A camera gimbal of about 245 g hangs from this piece in the nose of a drone, on four rubber dampers. Should they tear, two safety screws must still hold the camera.

Positions in mm from the centre, X across, Y aft:
- dampers at (±16, −16) and (±16, 18); neck 4.6 across, with a groove for 1.2 mm of thickness
- safety screws at (±20, 0), fixed in the gimbal; shank 3 across, head 8.5, hanging 2 mm clear above
- hull screws, 2.2 mm, at (±35, 19.5) and (±32, −7.5), clamped between two plastic shells
- the gimbal's motor, which rises through the middle within a 25 mm circle about (0, 1) and sways with the dampers

The nose gets wet. Plan for 30,000 a year.

Every interface lies in one plane, so this can be a flat blank with no bends. A compound die cuts the outline and all the holes in one stroke, which keeps their positions true to each other. Aluminium 5052-H32 at 1.2 mm fits the dampers' grooves, is light, and resists water; it is tumbled and anodised so that no burr cuts the rubber.

The order in which things touch sets the holes. Those for the safety screws are 6.4 mm, so the 3 mm shanks may sway 1.7 mm. The 8.5 mm heads can't pass. The middle hole is 29 mm, which leaves the motor 2 mm, so the screws stop the sway before the motor hits the edge.

The narrowest web between two holes is 2.3 mm, and beside the hull screws 1.95 mm is left to the edge. Both are well over the thickness and punch cleanly. Four lugs reach out to the hull screws with 2.5 mm holes. Between them the sides are drawn in to 53 mm, which saves mass.

CAD program (FreeCAD, mm):

```python
"""Damper plate. Clamped between the hull's two shells; its origin is the centre that the brief measures from, on the underside."""

import FreeCAD as App
import Part
from FreeCAD import Vector

CLEAR_D = 2.5
NOSE_SCREWS = [(35, -112), (32, -139)]
HEAD_CENTRE = Vector(0, -148, 48)
PAN_LEAN = 18
PAN_FACE = 47.1
DAMPERS = [(x, y) for x in (-16, 16) for y in (-16, 18)]
EAR_AT = 6.4
DAMPER_NECK = 4.6
PLATE_T = 1.2
PLATE_HOLE = 29
SAFETY_X = 20
SAFETY_HOLE = 6.4


def both(points):
    """The points and their mirror images on the right side."""
    return [(side * p[0], *p[1:]) for p in points for side in (1, -1)]


PAN = App.Placement(Vector(0, 0, 0), App.Rotation(Vector(1, 0, 0), -PAN_LEAN))
PAN_MOTOR = PAN * App.Placement(Vector(0, 0, PAN_FACE), App.Rotation())
EARS = App.Placement(Vector(0, 0, EAR_AT), App.Rotation(Vector(1, 0, 0), PAN_LEAN))  # the gimbal's ears, which hold the dampers' lower ends: level, in the pan motor's frame


def damper_centre():
    return HEAD_CENTRE + (PAN_MOTOR * EARS).Base


y0 = damper_centre().y
(x1, y1), (x2, y2) = [(x, y - y0) for x, y in NOSE_SCREWS]
half = [(21, y1 + 4.3), (x1 + 3.2, y1 + 3.4), (x1 + 3.2, y1 - 3.4), (26.5, y1 - 7), (26.5, y2 + 5), (x2 + 3.2, y2 + 3.4), (x2 + 3.2, y2 - 3.4), (20, -21)]
outline = [Vector(x, y, 0) for x, y in [(-x, y) for x, y in half] + half[::-1]]
plate = Part.Face(Part.makePolygon(outline + outline[:1])).extrude(Vector(0, 0, PLATE_T))
corners = [e for e in plate.Edges if e.BoundBox.ZLength > PLATE_T / 2]
plate = plate.makeFillet(2, corners)

holes = []
for diameter, points in [
    (PLATE_HOLE, [(0, 1)]),
    (DAMPER_NECK, DAMPERS),
    (SAFETY_HOLE, both([(SAFETY_X, 0)])),
    (CLEAR_D, both([(x1, y1), (x2, y2)])),
]:
    holes += [Part.makeCylinder(diameter / 2, PLATE_T + 2, Vector(x, y, -1)) for x, y in points]
plate = plate.cut(holes)

result = plate
Part.show(result)
```
